- Keeps apart the inner rings of two angular contact bearings on a robot's wrist spindle, and so sets their preload.
- Bearings: 30 × 42 × 7 mm, a matched pair, back to back.
- Their outer rings rest against both ends of a land in an aluminium housing. The land is 23 mm long and 38 mm in bore.
- The spindle is 30 mm in diameter, also aluminium. Its collar, 34 mm across, backs the upper inner ring, and a flange with six M3 screws clamps the stack from below.
- The preload is right only when the distance between the inner rings equals that between the outer rings.
- It turns with the spindle at up to 540°/s, in a closed housing that warms up in use.
- 300 a year.

Length is what counts here: once clamped, the ring must match a 23 mm land, and an error of a few micrometres changes the preload. I turn it and then grind one end face, to 0.009 mm more than the length of the housing's land.

I choose 6061 because housing and spindle are aluminium too. A steel ring would grow less: over 20 K the difference is 23 × 11 × 10⁻⁶ × 20 = 0.005 mm, enough to alter a light preload.

The bore is 30.2 mm. It slides over the spindle freely, so the end faces alone decide how the rings sit. The outside is 34 mm, like the spindle's collar, so the lower inner ring is backed over the same width as the upper one. That leaves 2 mm to the land, which stands still while the spacer turns. The wall of 1.9 mm gives 190 mm² to carry the clamping force. At 0.5 N m a screw, the six M3 screws press with about 5 kN. That is only 26 MPa, but it shortens the ring by 5000 × 23 / (190 × 69 000) = 0.009 mm, while the land keeps its length. A ring of 23.000 mm would be too short by that much once clamped, and the preload too high. So I make it 23.009 mm long for a land of 23.000 mm, and have the screws tightened evenly to 0.5 N m.

CAD program (FreeCAD, mm):

```python
"""Wrist spacer. Ground 0.009 mm longer than the land between the outer rings, which the clamping takes back, so that the matched pair gets its preload."""

import FreeCAD as App
import Part
from FreeCAD import Vector

SPINDLE_BEARINGS = (-4, 26)
SPINDLE_COLLAR = 17
B6806 = (30, 42, 7)
SQUEEZE = 0.009  # the clamping shortens the ring by so much, with the flange's M3 screws at 0.5 N m


def turned(profile):
    """Revolves (r, z) points about Z."""
    points = [Vector(r, 0, z) for r, z in profile]
    section = Part.Face(Part.makePolygon(points + points[:1]))
    return section.revolve(Vector(0, 0, 0), Vector(0, 0, 1), 360)


SPINDLE_SPAN = SPINDLE_BEARINGS[1] - SPINDLE_BEARINGS[0] - B6806[2]
SPACER_L = SPINDLE_SPAN + SQUEEZE
WRIST_SPACER = [(B6806[0] / 2 + 0.1, 0), (SPINDLE_COLLAR, 0), (SPINDLE_COLLAR, SPACER_L), (B6806[0] / 2 + 0.1, SPACER_L)]

spacer = turned(WRIST_SPACER)

result = spacer
Part.show(result)
```
